Behind a bolted cap in a robot's elbow sits a servo motor that must stay dry under coolant spray, to IP65. This piece seals the joint between the cap and the housing. The housing's flat face has a 132 mm bore and six M4 threads on a 142 mm circle, the first at 30 degrees; the cap's rim is 154 mm across and about 5 mm wide, and widens inward round each screw. Both faces are milled, and nothing moves in the joint. The cap comes off for service, and oil mist is present. 600 are needed each year.

NBR resists oil, and a flat ring cut with a steel-rule die needs only a cheap tool. I make it 1 mm thick, to be squeezed to 0.85 mm: 15 percent takes up the small errors of two milled faces without pushing the rubber out.

The outside is 153 mm, so the edge stays just inside the cap's rim. The inside is 131 mm, half a millimetre into the housing's bore all round, where it touches nothing. That puts the 142 mm screw circle exactly in the middle of the 11 mm band. The six holes are 4.5 mm, which leaves 3.25 mm of rubber on each side of them. Between the screws, the cap's narrow rim presses on about 4.5 mm of the band.

The part in build123d (millimetres):

```python
"""Elbow cap gasket."""

import math
from typing import NamedTuple
from build123d import *

UP = (0, 0, 1)


def polar(radius, angle, centre=(0, 0)):
    return centre[0] + radius * math.cos(math.radians(angle)), centre[1] + radius * math.sin(math.radians(angle))


def bolt_circle(d, count, start=None):
    """Evenly spaced spots; unless told, the first lies half a step round."""
    return [polar(d / 2, (180 / count if start is None else start) + 360 * k / count) for k in range(count)]


def disc(d, centre=(0, 0)):
    return [(*centre, d / 2)]


GASKET = 1
CLEARANCE = {3: 3.4, 4: 4.5, 5: 5.5, 6: 6.6, 8: 9, 10: 11, 12: 13.5}


class Cap(NamedTuple):
    rim: float
    end: float
    length: float
    corner: float
    circle: float
    groove: float
    size: int

    @property
    def bolts(self):
        return bolt_circle(self.circle, 6)


ELBOW_CAP = Cap(154, 142, 93, 16, 142, 9, 4)
ELBOW_LIP = 132


def wrap(outline):
    """The wire round an outline's circles."""
    if len(outline) == 1:
        return Wire.make_circle(outline[0][2], Plane((*outline[0][:2], 0)))
    pairs = list(zip(outline, outline[1:] + outline[:1]))
    normals = [math.degrees(math.atan2(b[1] - a[1], b[0] - a[0]) - math.acos((a[2] - b[2]) / math.dist(a[:2], b[:2]))) for a, b in pairs]
    edges = []
    for (a, b), before, after in zip(pairs, normals[-1:] + normals, normals):
        turn = (after - before) % 360 - 360 * (a[2] < 0)
        if a[2]:
            edges.append(Edge.make_three_point_arc(*(polar(a[2], before + turn * k / 2, a) for k in range(3))))
        edges.append(Edge.make_line(polar(a[2], after, a), polar(b[2], after, b)))
    return Wire(edges)


def machine(cuts):
    """Takes milled faces and holes off the part that is being built."""
    for cut in cuts:
        if getattr(cut, "stage", "") != "finish":
            add(cut.solids(), mode=Mode.SUBTRACT)


def blank(outline, windows=(), bolts=(), size=4, pads=()):
    """A flat blank with its windows and screw holes; pads stay standing in the windows."""
    with BuildSketch() as sketch:
        add(Face(wrap(outline)))
        for window in windows:
            add(Face(wrap(window)).cut(*(Face(wrap(p)) for p in pads)) if pads else Face(wrap(window)), mode=Mode.SUBTRACT)
        if bolts:
            with Locations(*bolts):
                Circle(CLEARANCE[size] / 2, mode=Mode.SUBTRACT)
    return sketch.sketch


def flat_piece(sketch, thickness, cuts=()):
    with BuildPart() as piece:
        extrude(sketch, thickness, dir=UP)
        machine(cuts)
    return piece.part


def gasket(*shape, **more):
    return flat_piece(blank(*shape, **more), GASKET)


result = gasket(disc(ELBOW_CAP.rim - 1), [disc(ELBOW_LIP - 1)], ELBOW_CAP.bolts)
```
